Please design the tray that carries one battery pack between two bulkheads of a boat. There is one on each side, so 300 a year.

Datum: the middle of the tray's underside; x along the boat, in mm. The bulkheads' faces are at x ±173. Each has two M4 threads at y ±25, 16 above the datum. Foam blocks fill the space at both ends from 24 above the datum upwards.

The pack is 210 x 88 x 88, with edges rounded to R4, and weighs 2.78 kg. It must not shift sideways. Two 25 mm webbing straps go round tray and pack at x ±55 and are bonded to the underside. Shocks reach 3 g. The tray also sets the distance between the bulkheads while they are being glued. The bilge below is damp, and every gram counts.

A folded tray in 2 mm 5052 does it: light, stiff once bent, and anodised against the damp.

It is 346 mm long to fill the gap between the bulkheads, since it also spaces them. The end lips are 22 mm high, which covers the threads at 16 and stays 2 mm under the foam. Their holes are 5.5 mm for M4, to allow for a bulkhead that sits slightly off.

The side lips stand 89 mm apart inside, half a millimetre from the pack on each side, and are 17 mm high. They carry the load. At 3 g the pack weighs 82 N. Taken as one force in mid-span, that is 82 × 346 / 4 = 7,100 N·mm on a section modulus of about 280 mm³ beside a window, or 25 MPa.

So the floor can be mostly open: three windows of 85 x 62 mm. The two bridges between them lie where the straps are bonded. They are 20 mm wide, so the outer 5 mm of each strap crosses an end window; that does no harm, as the strap goes right round tray and pack.

CAD program (OpenSCAD, mm):

```openscad
// Battery tray.

$fn = 96;
eps = 0.01;

SIDES = [-1, 1];  // the tray's two ends, at -x and +x
SHEET = 2;
BEND_R = 2;
CLEAR_5 = 5.5;
BULKHEAD_X = [428, 780, 1014];
BULKHEAD_T = [6, 6, 4];
TRAY_LIP = 17;
TRAY_END = 22;
TRAY_BOLT_Z = 16;
BATTERY_TRAY = [BULKHEAD_X[1] - BULKHEAD_X[0] - BULKHEAD_T[0], 93];
BATTERY_TRAY_BOLTS = [-25, 25];

function arc(c, r, angles) = [for (a = angles) c + r * [cos(a), sin(a)]];

// A flange bent up from a sheet on z = 0: its outer face lies reach from the origin, toward heading.
module lip(heading, reach, length, height, t = SHEET, r = BEND_R) {
    bend = [reach - t - r, t + r];
    step = 360 / $fn;
    rotate([0, 0, heading])
        intersection() {
            // sheet, bend and leg
            rotate([90, 0, 0])
                linear_extrude(length + 2, center = true)
                    polygon(concat(
                        [[0, 0]],
                        arc(bend, r + t, [-90 : step : 0]),
                        [[reach, height + 1], [reach - t, height + 1]],
                        arc(bend, r, [0 : -step : -90]),
                        [[0, t]]
                    ));
            // outline with rounded top corners
            translate([-1, 0, 0])
                rotate([90, 0, 90])
                    linear_extrude(reach + 2)
                        hull() {
                            translate([-length / 2, -1])
                                square([length, 2]);
                            for (s = SIDES)
                                translate([s * (length / 2 - 3), height - 3])
                                    circle(3);
                        }
        }
}

// A sheet with bent lips; their corners are left open.
module tray(length, width, lips) {
    translate([-length / 2, -width / 2, 0])
        cube([length, width, SHEET]);
    for (flange = lips)
        lip(flange[0], flange[1], flange[2], flange[3]);
}

module lip_holes(length, ends, bolts) {
    for (s = ends, y = bolts)
        translate([s * length / 2, y, TRAY_BOLT_Z])
            rotate([0, 90, 0])
                cylinder(d = CLEAR_5, h = 2 * (SHEET + 1), center = true);
}

// heading, reach, length, height
BATTERY_LIPS = [
    for (a = [0, 180]) [a, BATTERY_TRAY[0] / 2, BATTERY_TRAY[1] - 14, TRAY_END],
    for (a = [90, 270]) [a, BATTERY_TRAY[1] / 2, BATTERY_TRAY[0] - 14, TRAY_LIP]
];

difference() {
    tray(BATTERY_TRAY[0] - 14, BATTERY_TRAY[1] - 14, BATTERY_LIPS);
    lip_holes(BATTERY_TRAY[0], SIDES, BATTERY_TRAY_BOLTS);
    for (x = [-105, 0, 105])
        translate([x, 0, -eps])
            linear_extrude(SHEET + 2 * eps)
                offset(r = 12)
                    square([85 - 2 * 12, 62 - 2 * 12], center = true);
}
```
